To light an oven's pilot, the cook lifts this low front cover and swings it down flat; shut, it must stay put by its own weight. Measured from its pivot axis and the oven's centre line, the face lies 26 mm forward, flush with the door above, and the range's front wall stands 26 mm behind. Fixed brackets, 6 mm thick at ±350.5 mm, let the pivot pins rise 6 mm; on each, a horn 8 mm deep stands 2 mm forward of the axis, from a shoulder 69.5 mm up to 73 mm. Behind the horns, the brackets' necks rise above the shoulder, 16 mm behind the axis. The pins sit in ears whose 19 × 20 mm feet are welded inside the face, from 355 to 374 mm out. The front wall ends 374 mm to the left, 4 mm short of the range's side sheet, and has a 4 mm slot at 377.5 mm to the right, so that the cover's ends can swing through. Expect warm air, spills and kicks; 2,000 a year.

The cover locks by gravity, so it needs no catch. Its top flange has two openings, 11 × 11 mm, that drop over the horns. The horns stand 2 mm above the flange, and the 6 mm lift clears them.

The lower edge lies 26 mm below the pivot, the same distance as the wall behind it. When the cover swings down, its bottom face therefore meets the wall at 90° and stops there, without a stay.

It is laser cut and folded from 430 stainless, 1 mm thick, which takes spills and washing unpainted and weighs about 1 kg. The face is 755 × 97 mm. Ends 48 mm deep close the sides and stiffen it against kicks. The top flange is 41.5 mm deep, so that the brackets' necks stop the closing cover with its openings over the horns, and the bottom one reaches back 26 mm.

The lower rear corner of each end is cut off at 45°, 16 mm along both edges. Square corners would swing 32.6 mm from the axis, 6.6 mm past the wall's face, and could catch there: the cover can slip 1.5 mm sideways between its ears and the brackets, but the left end has only 0.5 mm to the side sheet, and the right end 1 mm to the slot's inner edge. The cut corners swing within 24.7 mm of the axis, and clear the wall at 26 mm without using its slot.

The part in CadQuery (millimetres):

```python
"""Kick panel."""

import cadquery as cq

FRONT_Y = -52
THIN = 1
DOOR_FLANGE = 48
ARM_X = 355
LUG_T = 6
HINGE_PLAY = 1.5
LUG_X = ARM_X - HINGE_PLAY - LUG_T / 2
KICK_W, KICK_LOW, KICK_HIGH = 755, 150, 247
KICK_Y = -26
KICK_Z = 176
HORN_Y = -28
CORNER = 16  # cut off the ends' lower rear corners, which then clear the front wall

half, face, low, high = KICK_W / 2, FRONT_Y - KICK_Y, KICK_LOW - KICK_Z, KICK_HIGH - KICK_Z

channel = (
    cq.Workplane("XY", origin=(0, 0, low + 2 * THIN))
    .polyline([
        (-half, face + DOOR_FLANGE),
        (-half, face),
        (half, face),
        (half, face + DOOR_FLANGE),
        (half - THIN, face + DOOR_FLANGE),
        (half - THIN, face + THIN),
        (-half + THIN, face + THIN),
        (-half + THIN, face + DOOR_FLANGE),
    ])
    .close()
    .extrude(high - low - 4 * THIN)
    .edges("|Z").filter(lambda e: abs(e.Center().y - (face + THIN)) < 0.01).fillet(THIN)
    .edges("|Z").filter(lambda e: abs(e.Center().y - face) < 0.01).fillet(2 * THIN)
    .edges("|X").filter(lambda e: abs(e.Center().y - (face + DOOR_FLANGE)) < 0.01 and e.Center().z < 0).chamfer(CORNER)
)

fold = (
    cq.Workplane("YZ", origin=(-half + 2 * THIN, 0, 0))
    .polyline([
        (15.5, high),  # 0.5 mm short of the brackets' necks, which stop the cover over the horns
        (face, high),
        (face, low),
        (0, low),
        (0, low + THIN),
        (face + THIN, low + THIN),
        (face + THIN, high - THIN),
        (15.5, high - THIN),
    ])
    .close()
    .extrude(KICK_W - 4 * THIN)
    .edges("|X").filter(lambda e: abs(e.Center().y - (face + THIN)) < 0.01).fillet(THIN)
    .edges("|X").filter(lambda e: abs(e.Center().y - face) < 0.01).fillet(2 * THIN)
)

catches = (
    cq.Workplane("XY", origin=(0, 0, high - THIN))
    .pushPoints([(-LUG_X, HORN_Y - KICK_Y), (LUG_X, HORN_Y - KICK_Y)])
    .rect(LUG_T + 5, 11)
    .extrude(THIN)
)

result = channel.union(fold).cut(catches)
```
